- Backs the front rubber blade of a scrubber's curved squeegee, and closes the front of its suction channel.
- Datum: the floor, and an upright axis about which the squeegee's front is curved.
- Its front face, against which the blade lies, has a radius of 1,030 mm about that axis and spans 27.4° to each side.
- Its top edge is welded under a stainless plate, 52 mm above the floor.
- A clamp band presses the 3 mm blade on. The band reaches from 28 to 48 mm above the floor.
- M4 screws pass through band and blade every 8°, from −24° to +24°, 38 mm above the floor. There is no room for nuts in the channel.
- The blade needs at least 20 mm free below the wall to bend.
- Dirty water and detergent all the time. 300 a year.

This wall is a long strip with one curve, standing in dirty water. I laser-cut it flat from stainless 304 with its holes in it, then roll it to the 1,030 mm radius. It comes out about 985 mm long.

The lower edge is 24 mm above the floor. The wall then backs the whole clamp band with 4 mm to spare, and leaves the blade 24 mm to bend. With the top at 52 mm the strip is 28 mm high, and the screws sit on its middle line.

The thickness comes from the screws. Nuts would stand in the suction channel, so the wall itself is tapped M4. At 4.76 mm it gives nearly seven turns of thread, which suits a blade that is changed often. It also keeps the strip stiff between screws, which are 144 mm apart along the curve.

The part in build123d (millimetres):

```python
"""Front wall. z = 0 is the floor, and y runs to the rear. The axis of the curve is not at the origin: it stands ahead of the wall, at x = 0, y = -734."""

import math
from build123d import *

UP = (0, 0, 1)
MEDIUM = 4.76
BAR_ARCS = {"front": (296, 1030, 27.4), "rear": (345, 820, 35.6)}  # y at the middle, radius, half angle of each wall's outer face
BAR_Z = 52
BAR_WALL_Z = 24
BAR_SCREW_Z = 38
BAR_SCREWS = {"front": (-24, -16, -8, 0, 8, 16, 24), "rear": (-32, -23, -14, -5, 5, 14, 23, 32)}


def cos(degrees):
    return math.cos(math.radians(degrees))


def sin(degrees):
    return math.sin(math.radians(degrees))


def span(x, y, z):
    """A block between two values on each axis."""
    return Solid.make_box(*(abs(b - a) for a, b in (x, y, z)), Plane((min(x), min(y), min(z))))


def at(origin, z_dir=UP, x_dir=None):
    """A place: the piece's z along z_dir, its x along x_dir."""
    return Plane(origin, x_dir=x_dir or ((0, 1, 0) if abs(Vector(z_dir).X) > 0.9 else (1, 0, 0)), z_dir=z_dir).location


def rod(d, z0, z1, x=0.0, y=0.0):
    return Solid.make_cylinder(d / 2, abs(z1 - z0), Plane((x, y, min(z0, z1))))


def link_face(a, ra, b, rb):
    """Two circles and their tangents."""
    a, b = Vector(a), Vector(b)
    way, lean = math.degrees(math.atan2((b - a).Y, (b - a).X)), math.degrees(math.acos((ra - rb) / (b - a).length))
    def on(centre, r, angle):
        return centre + Vector(cos(way + angle), sin(way + angle)) * r
    return Face(Wire([Edge.make_three_point_arc(*(on(b, rb, t) for t in (-lean, 0, lean))), Edge.make_line(on(b, rb, lean), on(a, ra, lean)),
                      Edge.make_three_point_arc(*(on(a, ra, t) for t in (lean, 180, -lean))), Edge.make_line(on(a, ra, -lean), on(b, rb, -lean))]))


def on_bar(which, angle, out=0.0, z=0.0):
    """A point on the front or rear wall, out from its outer face."""
    y, r, _ = BAR_ARCS[which]
    reach = r + (out if which == "rear" else -out)
    return Vector(reach * sin(angle), y - r + reach * cos(angle), z)


def bar_screws(which, out):
    way = 1 if which == "rear" else -1
    return [at(on_bar(which, a, out, BAR_SCREW_Z), (way * sin(a), way * cos(a), 0), UP) for a in BAR_SCREWS[which]]


which = "front"
out = -MEDIUM
t = MEDIUM
z0 = BAR_WALL_Z
z1 = BAR_Z
hole = 4
notches = ()
slot = 0

y, r, half = BAR_ARCS[which]
with BuildPart() as strip:
    section = Wire.make_polygon([on_bar(which, half, o, z) for o, z in ((out, z0), (out + t, z0), (out + t, z1), (out, z1))])
    revolve(Face(section), Axis((0, y - r, 0), UP), 2 * half)
    cuts = [at(on_bar(which, a), UP, (cos(a), -sin(a), 0)) * span((-3, 3), (-10, 10), (z0 - 1, z0 + 9)) for a in notches]
    opening = Solid.extrude(Pos(0, 0, -10) * link_face((0, 0), hole / 2, (slot, 0), hole / 2), (0, 0, 20)) if slot else rod(hole, -10, 10)
    add([p * opening for p in bar_screws(which, 0)] + cuts, mode=Mode.SUBTRACT)

result = strip.part
```
